In a small planetary gear, three planet pins stand in an output carrier. This part holds their far ends so that they don't lean under load. The datum is the face that lies on the carrier; sizes in mm.

- Pins: 4 across, 15 from the axis at 0°, 120° and 240°, reaching 1.8 past the datum.
- Force on each pin end: 257 N at peak torque.
- The two ends of each pin must line up far better than separate drilling allows.
- Carrier threads: three M2.5 on a 31 circle, at 60°, 180° and 300°.
- A sun gear 8.8 across passes through the middle as the rotor is lowered in.
- A fixed cover stands 2.9 behind the datum, and nothing may touch it.
- Runs in grease at up to 290 rpm.
- 1,000 pieces a year.

A flat ring does the job: 38 mm across, with a 22 mm bore, 2.5 mm thick. That leaves 0.4 mm to the cover. It is turned from 7075-T6, drilled, and left bare.

The three pin holes go right through. One reamer can then pass the plate and run on into the carrier with the two screwed together, so both ends of a pin share one line. The pair is marked and stays together.

The holes are 3.98 mm, a 0.02 mm press on the pin. After both chamfers about 1.3 mm of pin bears, so the pressure is 257 / (4 × 1.3) = 49 MPa. Each hole has 2 mm of metal on its inner and outer side.

The screws are countersunk, because a raised head would hit the cover.

The model, in OpenSCAD:

```openscad
// Carrier plate. Holds the far ends of the planet pins. Their holes go through, so that one reamer passes the plate and goes on into the carrier.

$fn = 96;

edge = 0.2;
pin_press = 0.02;
m25_clearance = 2.7;
sunk_head = 5.6;
gear_module = 0.5;
sun_teeth = 15;
planet_teeth = 45;
planet_angles = [0, 120, 240];
post_angles = [60, 180, 300];
pin_d = 4;
pin_bore = pin_d - pin_press;
planet_orbit = gear_module * (sun_teeth + planet_teeth) / 2;
carrier_d = 38;
post_bore = 22;
post_circle = 31;
carrier_plate_thick = 2.5;
eps = 0.01;

module circle_of(d, angles) {
    for (a = angles)
        rotate(a) translate([d / 2, 0, 0]) children();
}

module disc(r, h) {
    rotate_extrude()
        polygon([
            [0, 0], [r - edge, 0], [r, edge],
            [r, h - edge], [r - edge, h], [0, h]
        ]);
}

// Through hole, chamfered at both ends
module chamfered_hole(r, h) {
    rotate_extrude()
        polygon([
            [0, -eps], [r + edge + eps, -eps], [r, edge],
            [r, h - edge], [r + edge + eps, h + eps], [0, h + eps]
        ]);
}

// Through hole with a 90 degree countersink at the top
module countersunk_hole(r, head_r, h) {
    rotate_extrude()
        polygon([
            [0, -eps], [r, -eps], [r, h - (head_r - r)],
            [head_r + eps, h + eps], [0, h + eps]
        ]);
}

difference() {
    disc(carrier_d / 2, carrier_plate_thick);
    chamfered_hole(post_bore / 2, carrier_plate_thick);
    circle_of(2 * planet_orbit, planet_angles)
        chamfered_hole(pin_bore / 2, carrier_plate_thick);
    circle_of(post_circle, post_angles)
        countersunk_hole(m25_clearance / 2, sunk_head / 2, carrier_plate_thick);
}
```
